A robot's head turns on a bearing unit that hangs between its two shoulder blocks. This part bridges the blocks and carries the unit and its motor.

Datum: the neck's axis at the part's underside; x points back.

- Blocks: 120 mm apart inside, 22 thick, M4 threads at x = ±36, y = ±71.
- Bearing unit from below: spigot 41 mm across and 2.5 high, four M3 threads on a 48 mm circle, at 45° to the axes.
- Motor from below: shaft at (48, -14) with a 14 mm hub; M3 threads at x = 39 and 57, y = 11 and -22.
- A stop pin, 3 mm, hangs from the head at radius 30, straight ahead when the head is. The head must turn 60° freely to each side, and stop soon after.
- A gear wheel, 77 mm across, turns 8 mm above the datum.
- Loads: 2 kg of neck and head; 1.6 N m from the drive at the stop.

One flat plate can be bridge, motor mount and end stop at once. It is laser-cut from 3 mm 6061-T6, 108 × 160 mm, with the two rear corners cut off at 18 mm. At 3 mm, with low button-head screws, even the M4 heads end 5.2 mm above the datum, clear of the wheel at 8.

The 41.2 mm bore centres the bearing unit on its spigot, which stays 0.5 mm below the top face. A 15.5 mm hole gives the motor's hub 0.75 mm all round.

The stop costs no extra piece: the pin runs in an arc slot, 3.6 mm wide at radius 30. Its end centres lie 63° to each side, and with the play the pin stops at about 63.6°. The drive pushes it there with 1.6 / 0.03 = 53 N, which on 3 × 3 mm of edge is 6 MPa. The slot's inner edge also clears the screw heads of the bearing unit, by about 1.3 mm.

CAD program (CadQuery, mm):

```python
"""Neck plate."""

import math
import cadquery as cq

CLEAR = {3: 3.4, 4: 4.5, 5: 5.5, 6: 6.6, 8: 9}  # clearance hole of a screw
SIDES = (-1, 1)  # left, right
TURN = 60
BLOCK_Z = 60
BLOCK_T = 22
BLOCK_EARS = 72
NECK_T = 3
NECK_X = (-44, 64)
NECK_W = 160
YAW_MOTOR_XY = (48, -14)
WORM_HOLES, PINION_HOLE = [(x, s * 9) for x in (-25, 8) for s in SIDES], 15.5
YAW_PCD = 48
YAW_HOUSING_OUT = [(56, -16, 0), (41, 0, 2.5)]
YAW_STOP_R = 30
YAW_SLOT_W = 3.6


def sin(degrees):
    return math.sin(math.radians(degrees))


def cos(degrees):
    return math.cos(math.radians(degrees))


def polar(r, degrees):
    return r * cos(degrees), r * sin(degrees)


# the yaw motor is turned by -90 degrees
WORM_SCREWS = [(YAW_MOTOR_XY[0] + y, YAW_MOTOR_XY[1] - x) for x, y in WORM_HOLES]

SLOT_START, SLOT_END = 180 - TURN - 3, 180 + TURN + 3
SLOT_IN, SLOT_OUT = YAW_STOP_R - YAW_SLOT_W / 2, YAW_STOP_R + YAW_SLOT_W / 2

yaw_slot = (
    cq.Workplane("XY")
    .moveTo(*polar(SLOT_OUT, SLOT_START))
    .threePointArc(polar(SLOT_OUT, 180), polar(SLOT_OUT, SLOT_END))
    .tangentArcPoint(polar(SLOT_IN, SLOT_END), relative=False)
    .threePointArc(polar(SLOT_IN, 180), polar(SLOT_IN, SLOT_START))
    .tangentArcPoint(polar(SLOT_OUT, SLOT_START), relative=False)
    .close()
    .extrude(NECK_T)
)

result = (
    cq.Workplane("XY")
    .center(sum(NECK_X) / 2, 0)
    .rect(NECK_X[1] - NECK_X[0], NECK_W)
    .extrude(NECK_T)
    .edges("|Z and >X")
    .chamfer(18)
    .edges("|Z")
    .fillet(5)
    .faces(">Z")
    .workplane(origin=(0, 0, 0))
    .hole(YAW_HOUSING_OUT[1][0] + 0.2)
    .pushPoints([YAW_MOTOR_XY])
    .hole(PINION_HOLE)
    .polarArray(YAW_PCD / 2, 45, 360, 4)
    .hole(CLEAR[3])
    .pushPoints(WORM_SCREWS)
    .hole(CLEAR[3])
    .rarray(BLOCK_EARS, 2 * BLOCK_Z + BLOCK_T, 2, 2)
    .hole(CLEAR[4])
    .cut(yaw_slot)
)
```
